- An operator clamps a 1.4 kg tape feeder to its machine by pushing this part down, and frees it by lifting. One hand, no tools.
- Datum: its pivot; x to the rear, y up, depth outward from the casting's boss.
- Pivot: 6.95 mm journal with 8.3 mm between boss and head.
- A 4 mm pin on the clamp arm must be driven from (-22, 0) when shut to (-23.1, 18.5) when open. The part turns 38.6° meanwhile. The pin spans depths 1.4 to 8.4 mm, then thickens to 7 mm.
- Pin load: an estimated 35 N, to be tested.
- A cast post, 7.5 mm at its root and slightly tapered, stands at (-18, -9.55) up to depth 6.5 mm. It is the only stop for both ends of travel.
- A rib runs along y = -22.5 under the pivot.
- The hand reaches it from above and in front, clear of the casting, whose top lies at about y = 14.
- 3,000 a year.

Grip, lever and cam slot in one piece suit a moulding. Glass-filled nylon PA6-GF30 is stiff enough for a long lever and stands knocks.

- **Leverage:** the free end is 93 mm from the pivot and the pin 22 to 30 mm. An estimated 35 N at the pin needs about 10 N from the hand.
- **Slot:** 4.2 mm wide, with end centres 21 and 30.3 mm from the pivot. The pin's distance changes from 22 to 29.6 mm, so it never reaches an end. The fork keeps its full 8 mm thickness here, with 3.9 mm beside the slot.
- **Stops:** the fork's lower edge rests on the post when shut. A heel, 11 mm wide and 4.4 mm thick, meets the same post when open. It reaches 20.5 mm down and clears the rib by 2 mm.
- **Section:** both sides are recessed to a 2.8 mm web inside a rim of similar thickness. Solid 8 mm plastic would sink and warp.
- **Grip:** waves on the underside seat the fingers, and its edges are rounded by 0.8 mm. The round knob at the free end is cored to 2.4 mm walls.

The mould parts on the middle plane, with 2° draft both ways on all but the slot and the pivot hole.

CAD program (CadQuery, mm):

```python
"""Handle, drawn shut. The origin lies on the pivot's axis at mid-thickness, at depth 4.1, and z points back toward the casting."""

from math import acos, asin, atan2, copysign, cos, degrees, radians, sin, tan
import cadquery as cq

DRAFT = 2
O = cq.Vector(0, 0)


def polar(radius, angle, about=O):
    return about + cq.Vector(radius * cos(radians(angle)), radius * sin(radians(angle)))


def heading(a, b):
    return degrees(atan2(b.y - a.y, b.x - a.x))


def swung(point, pivot, angle):
    return polar((point - pivot).Length, heading(pivot, point) + angle, pivot)


def follow(pivot, pin, driver, moved):
    """Where a lever's pin goes when the far end of its link moves from driver to moved."""
    arm, link, span = (pin - pivot).Length, (pin - driver).Length, (moved - pivot).Length
    spread = degrees(acos((arm**2 + span**2 - link**2) / (2 * arm * span)))
    return min((polar(arm, heading(pivot, moved) + s, pivot) for s in (spread, -spread)), key=lambda p: (p - pin).Length)


NOSE_PIVOT = cq.Vector(21, 14)
NOSE_PIN, NOSE_TURN = polar(24, 107, NOSE_PIVOT), 36
ARM_PIVOT, ARM_PIN = cq.Vector(194, 95), cq.Vector(180, 40)
SLOT_PIN, HANDLE_PIVOT = cq.Vector(264, 90), cq.Vector(286, 90)
HANDLE_T = 8
HANDLE_STOP, HANDLE_STOP_D, HEEL_WIDTH = cq.Vector(-18, -9.55), 7.5, 11   # one post stops the fork when shut and the heel when open
ARM_PIN_OPEN = follow(ARM_PIVOT, ARM_PIN, NOSE_PIN, swung(NOSE_PIN, NOSE_PIVOT, -NOSE_TURN))
SLOT_PIN_OPEN = swung(SLOT_PIN, ARM_PIVOT, heading(ARM_PIVOT, ARM_PIN_OPEN) - heading(ARM_PIVOT, ARM_PIN))
HANDLE_OPEN = heading(HANDLE_PIVOT, SLOT_PIN_OPEN) - 180


def outline(corners, level, inset=0, about=O):
    """A wire through counterclockwise (x, y, radius) corners, moved inwards by inset, with its origin at about."""
    points = [cq.Vector(x, y) - about for x, y, _ in corners]
    path = cq.Workplane("XY", origin=(0, 0, level))
    for i, (_, _, radius) in enumerate(corners):
        into = (points[i] - points[i - 1]).normalized()
        out = (points[(i + 1) % len(points)] - points[i]).normalized()
        turn = atan2(into.cross(out).z, into.dot(out))
        corner = points[i] + (out - into) * (inset / sin(turn))
        r = radius - copysign(inset, turn) if radius else 0
        reach = r * tan(abs(turn) / 2)
        start, end = corner - into * reach, corner + out * reach
        path = path.lineTo(start.x, start.y) if i else path.moveTo(start.x, start.y)
        if radius:
            middle = corner + (out - into).normalized() * (r * (1 / cos(turn / 2) - 1))
            path = path.threePointArc((middle.x, middle.y), (end.x, end.y))
    return path.close().val()


def drafted(corners, start, end, about=O):
    """A cast or moulded feature that narrows from one level to another."""
    inset = abs(end - start) * tan(radians(DRAFT))
    sections = [outline(corners, start, 0, about), outline(corners, end, inset, about)]
    return cq.Workplane(obj=cq.Solid.makeLoft(sections, True))


def disc(diameter, start, end, place=O):
    """A round feature that narrows from one level to another."""
    height = abs(end - start)
    return cq.Workplane(obj=cq.Solid.makeCone(
        diameter / 2, diameter / 2 - height * tan(radians(DRAFT)), height,
        place + cq.Vector(0, 0, start), cq.Vector(0, 0, copysign(1, end - start))))


half, tip = HANDLE_T / 2, cq.Vector(198, 120) - HANDLE_PIVOT
shape = [(195, 123.5, 1), (201.5, 117, 1), (208, 123, 6), (222, 132, 6), (231, 131, 5), (240, 137, 7), (250, 135, 5), (259, 140, 7), (269, 137, 5), (285, 139, 7),
         (284, 112, 14), (272, 97, 8), (250, 96, 5.9), (250, 84, 5.9), (277, 84, 5), (294, 79, 9), (299, 108, 20), (300, 131, 12), (311, 140, 3), (311, 150, 4),
         (280, 152, 150), (222, 145, 60)]
panel = [(202.3, 126.2, 0.6), (204.8, 123.6, 0.6), (221.5, 134.7, 8), (230.5, 133.7, 3), (239.5, 139.7, 9), (249.5, 137.7, 3), (258.5, 142.7, 9), (269, 139.7, 3), (288, 142, 9),
         (287, 111, 14), (273, 94.5, 4), (269.5, 94.3, 1), (269.5, 86.7, 1), (278, 86.7, 4), (291.5, 82.7, 6), (296.3, 109, 10), (297.3, 133, 14),
         (308, 141.6, 1), (308, 147.4, 1), (280, 149.3, 140), (223, 142.3, 55)]
near, far = (SLOT_PIN - HANDLE_PIVOT).Length - 1, (SLOT_PIN_OPEN - HANDLE_PIVOT).Length + 0.7
heel_angle = heading(O, HANDLE_STOP) + degrees(asin(((HEEL_WIDTH + HANDLE_STOP_D) / 2 - 0.2) / HANDLE_STOP.Length)) - HANDLE_OPEN
heel = [(5, -HEEL_WIDTH / 2, 0), (20.5, -HEEL_WIDTH / 2, 1.5), (20.5, HEEL_WIDTH / 2, 4), (5, HEEL_WIDTH / 2, 0)]

handle = drafted(shape, 0, half, HANDLE_PIVOT).union(drafted(shape, 0, -half, HANDLE_PIVOT))
handle = handle.faces("<Z or >Z").edges().fillet(0.8)
for side in (half, -half):
    handle = handle.cut(drafted(panel, side, side * 0.35, HANDLE_PIVOT))
for level in (half + 5, -half):
    handle = handle.union(disc(13, 0, level, tip))
for level in (half, -half):
    handle = handle.union(disc(12.5, 0, level))
for level in (2.2, -2.2):
    handle = handle.union(drafted(heel, 0, level).rotate((0, 0, 0), (0, 0, 1), heel_angle))
handle = handle.cut(disc(8.2, -half, half + 2.5, tip))
handle = handle.cut(cq.Workplane("XY").center(-(near + far) / 2, 0).slot2D(far - near + 4.2, 4.2).extrude(half, both=True))
handle = handle.cut(cq.Workplane("XY").circle(7.2 / 2).extrude(HANDLE_T, both=True))

result = handle
```
